This is the inner half of a robot's hollow flipper, the side that faces the body and joins the shoulder. There are two per robot, so 10,000 a year, the same piece left and right.

Use the shoulder's axis as z, outward from the body's skin, and x down the flipper. The drive ends in a 10 mm shoulder at z = 1.2 with a 7 mm square on it, corners 1.2 mm round and its end chamfered by 0.3, up to z = 3.2. Through it comes a 4.3 mm stem that ends at z = 5.0, where a screw with a 7 mm flange holds your part against a spring of 8 N.

The outer cover meets the plate at z = 2.4. There it is 70.3 mm long from x = -15.2, about 38 wide, with 1.5 mm walls. Its one boss, for a 2 mm screw from the body's side, ends at x = 24, z = 4.7.

A push at the tip gives up to 0.28 N m, which a stop in the drive holds.

The push must go from the flipper into the drive without slipping, so the plate has a socket for the square, 2 mm deep with 0.1 mm of play. Four flats, 4.6 mm wide between the round corners, share the torque: 280 N mm / 12 mm³ is about 23 MPa at their ends, and moulded ABS yields near 40.

Above the socket a 1.8 mm floor ends at z = 5.0, level with the stem, so the flanged screw seats on the stem and keeps the plate on. A conical boss, 12 mm at its foot and 10 at the top, backs the socket.

The rim is 1.2 mm thick. Inside it the plate is 1 mm thicker, and that step centres the cover with 0.08 mm of play.

The cover's screw sits in a well 4.6 mm wide and 2 mm deep, so its head stays below the face that passes the body. The flat side and both sockets face one way, and the mould is a plain two-part one.

CAD program (CadQuery, mm):

```python
"""Flipper plate."""

import math
import cadquery as cq

RIB_DRAFT = 0.6
RIB = 1.3  # at its tip
SMALL_CLEAR = 2.3
FLIPPER = [(-16.5, 0), (-16.5, 7), (13, 7), (24, 34), (55.5, 11), (55.5, 0)]  # handles of its flank: along it, height
FLIPPER_ROOM = [(-14, 0), (-14, 6.5), (7, 1.5), (25, 35), (54, 8.5), (54, 0)]  # the same inside
FLIPPER_WALL = 1.5
FLIPPER_WIDE = 1.15  # width to twice the height
ARM_GAP, PLATE_RIM, PLATE_TONGUE = 1.2, 1.2, 1
FLIPPER_SCREW_X, FLIPPER_WELL = 24, (4.6, 2)  # holds the cover from the inner side
JOURNAL = 10
ARM_SQUARE, SQUARE_CORNER, ARM_SQUARE_DEEP, ARM_FLOOR = 7, 1.2, 2, 1.8  # keys the flipper
HORN_Z = -14.9
STEM, STEM_PLAY = 4.3, 0.2  # the horn's stem at its tip, on which hub and flipper slip


def tan(angle):
    return math.tan(math.radians(angle))


def slab(bottom, top):
    """All that lies between two heights."""
    return cq.Workplane("XY", origin=(0, 0, bottom)).box(200, 200, top - bottom, centered=(True, True, False))


def peg(x, root, tip, d):
    """A drafted round post or core pin, upright at x, d across at its tip."""
    length = tip - root
    return cq.Workplane(obj=cq.Solid.makeCone(d / 2 + length * tan(RIB_DRAFT), d / 2, length, cq.Vector(x, 0, root)))


def square(root, tip, across):
    """A drafted square with round corners on the z axis, from one height to the other, across wide at its tip."""
    grow = abs(tip - root) * tan(RIB_DRAFT)
    wide = cq.Sketch().rect(across + 2 * grow, across + 2 * grow).vertices().fillet(SQUARE_CORNER + grow).reset()
    narrow = cq.Sketch().rect(across, across).vertices().fillet(SQUARE_CORNER).reset()
    return (
        cq.Workplane("XY", origin=(0, 0, root))
        .placeSketch(wide, narrow.moved(cq.Location(cq.Vector(0, 0, tip - root))))
        .loft(ruled=True)
    )


ARM_SCREW_Z = ARM_GAP + ARM_SQUARE_DEEP + ARM_FLOOR
COVER_SCREW_Z = ARM_GAP + FLIPPER_WELL[1]
COVER_BOSS_Z = COVER_SCREW_Z + FLIPPER_WALL


def flipper_body(inset=0):
    k = inset / FLIPPER_WALL
    handles = [(p[0] + (q[0] - p[0]) * k, p[1] + (q[1] - p[1]) * k) for p, q in zip(FLIPPER, FLIPPER_ROOM)]
    body = (
        cq.Workplane(cq.Plane(origin=(0, 0, 0), xDir=(1, 0, 0), normal=(0, 1, 0)))
        .bezier(handles)
        .close()
        .revolve(360, (0, 0, 0), (1, 0, 0))
    )
    widen = cq.Matrix([[1, 0, 0, 0], [0, FLIPPER_WIDE, 0, 0], [0, 0, 1, ARM_GAP - 1], [0, 0, 0, 1]])
    return cq.Workplane(obj=body.val().transformGeometry(widen))


rim = ARM_GAP + PLATE_RIM
part = flipper_body().intersect(slab(ARM_GAP, rim))
part = part.union(flipper_body(FLIPPER_WALL + 0.08).intersect(slab(rim, rim + PLATE_TONGUE)))

# square socket for the hub
hub = cq.Solid.makeCone(JOURNAL / 2 + 1, JOURNAL / 2, ARM_SCREW_Z - rim, cq.Vector(0, 0, rim))
part = part.union(cq.Workplane(obj=hub))
part = part.cut(square(ARM_GAP, ARM_GAP + ARM_SQUARE_DEEP, ARM_SQUARE + 0.1))
part = part.cut(peg(0, HORN_Z, ARM_SCREW_Z, STEM + STEM_PLAY))

x = FLIPPER_SCREW_X  # well of the cover's screw
part = part.union(peg(x, rim, COVER_BOSS_Z, FLIPPER_WELL[0] + 2 * RIB))
part = part.cut(peg(x, ARM_GAP, COVER_SCREW_Z, FLIPPER_WELL[0]))
part = part.cut(
    cq.Workplane("XY", origin=(x, 0, ARM_GAP)).circle(SMALL_CLEAR / 2).extrude(COVER_BOSS_Z - ARM_GAP)
)

result = part
```
